Last gear before the worm in a satellite dish positioner; 30,000 a year. It turns the worm and sits on it.

Measure along the worm from the shoulder the gear rests on, which is 11.2 mm in diameter. The seat is 10 mm in diameter with one flat 4.2 mm from centre, and ends at 4.0. There a thrust washer of 14 mm diameter begins. It stands still while the gear turns.

The driving pinion has 18 teeth, module 0.7, 20° pressure angle, shifted outward by 0.3 module. Its axis is 21 mm away and its teeth cover −0.8 to 4.0. We need 42/18 here. The pinion hangs on a separate frame, so the centre distance varies by a tenth or so. A plate of that frame begins at 4.2 and reaches to 12 mm from the worm's axis.

At the motor's current limit the gear passes 1.6 N m; with a balanced dish it turns at about 21 rpm. In a gale the worm also presses up to 4.8 kN from the shoulder through the gear to the washer. Synthetic grease.

The ratio fixes 42 teeth. They are shifted inward by 0.3 module to match the pinion at 21 mm. At 14.7 mm pitch radius, 1.57 N m is 107 N on the teeth. Shifted inward and thinned, a tooth is 1.13 mm thick at its root, and its form factor is about 0.21 instead of the usual 0.4. Over a 3.6 mm face the root sees roughly 107 / (3.6 × 0.7 × 0.21) = 202 MPa. Hardened sintered steel, at 600 MPa or more, bears about three times that.

Pressing suits the shape, since teeth, hub and flatted bore all run straight along one axis. The bore comes out of the press with its flat, 10.1 mm across and 4.24 mm from centre, so no key is cut.

The hub, 15 mm in diameter, stands 0.4 mm above the teeth and fills the 4 mm seat. It runs on the thrust washer, and its step leaves the teeth 0.6 mm clear of the frame's plate. Shoulder and washer hold it; 4.8 kN on the shoulder's 21 mm² is 230 MPa.

The teeth are thinned by 0.16 mm, because the pinion's separate frame won't hold the centre distance exactly.

The part in build123d (millimetres):

```python
"""Drive gear. On the worm's flat, shut in between its shoulder and the thrust washer.
z runs along the worm toward the washer; the shoulder is at z = 29.2."""

import math
from build123d import *

WORM_SEAT_D = 10
WORM_FLAT = 4.2
WORM_SEAT = (29.2, 33.2)
STAGES = [(0.5, 15, 45), (0.5, 15, 45), (0.5, 14, 58), (0.7, 14, 40), (0.7, 18, 42)]  # module, pinion, wheel
SHIFT, GEAR_BACKLASH = 0.3, 0.06  # pinions are shifted out and wheels in
DRIVE_BACKLASH = 0.16
DRIVE_GEAR_W = 3.6
DRIVE_HUB_R = 7.5


def sin(degrees):
    return math.sin(math.radians(degrees))


def cos(degrees):
    return math.cos(math.radians(degrees))


def tan(degrees):
    return math.tan(math.radians(degrees))


def polar(r, angle, about=(0, 0)):
    return (about[0] + r * cos(angle), about[1] + r * sin(angle))


def rod(x, y, d, z0, z1):
    return Solid.make_cylinder(d / 2, abs(z1 - z0), Plane((x, y, min(z0, z1))))


def gear_face(module, teeth, shift=0.0, backlash=GEAR_BACKLASH, helix=0.0):
    """An involute gear of 20 degrees with a tooth on +x."""
    pitch = module * teeth / cos(helix) / 2
    angle = math.atan(tan(20) / cos(helix))
    base, tip, root = pitch * math.cos(angle), pitch + module * (1 + shift), pitch - module * (1.25 - shift)
    thick = (module * (math.pi / 2 + 2 * shift * tan(20)) - backlash) / cos(helix)

    def half(r):
        roll = math.acos(min(base / r, 1))
        return math.degrees(thick / 2 / pitch + math.tan(angle) - angle - math.tan(roll) + roll)

    foot = max(base, root) if base > root + 0.1 * module else root
    edges = []
    for k in range(teeth):
        a = 360 * k / teeth
        for s in (-1, 1):
            edges.append(Edge.make_three_point_arc(*[polar(r, a + s * half(r)) for r in (foot, (foot + tip) / 2, tip)]))
            if foot > root:
                edges.append(Edge.make_line(polar(root, a + s * half(foot)), polar(foot, a + s * half(foot))))
        edges.append(Edge.make_line(polar(tip, a - half(tip)), polar(tip, a + half(tip))))
        edges.append(Edge.make_line(polar(root, a + half(foot)), polar(root, a + 360 / teeth - half(foot))))
    return Face(Wire(edges))


def wheel_face(stage, backlash=GEAR_BACKLASH):
    return gear_face(STAGES[stage][0], STAGES[stage][2], -SHIFT, backlash)


def teeth_between(face, z0, z1):
    return Solid.extrude(Pos(0, 0, z0) * face, (0, 0, z1 - z0))


def flatted(d, flat):
    """A circle with a flat on +x, that far from its centre."""
    with BuildSketch() as s:
        Circle(d / 2)
        with Locations((flat, 0)):
            Rectangle(d, d, align=(Align.MIN, Align.CENTER), mode=Mode.SUBTRACT)
    return s.sketch.face()


start, end = WORM_SEAT
with BuildPart() as p:
    add([teeth_between(wheel_face(4, DRIVE_BACKLASH), start, start + DRIVE_GEAR_W), rod(0, 0, 2 * DRIVE_HUB_R, start + DRIVE_GEAR_W, end)])
    add(teeth_between(flatted(WORM_SEAT_D + 0.1, WORM_FLAT + 0.04), start, end), mode=Mode.SUBTRACT)

result = p.part
```
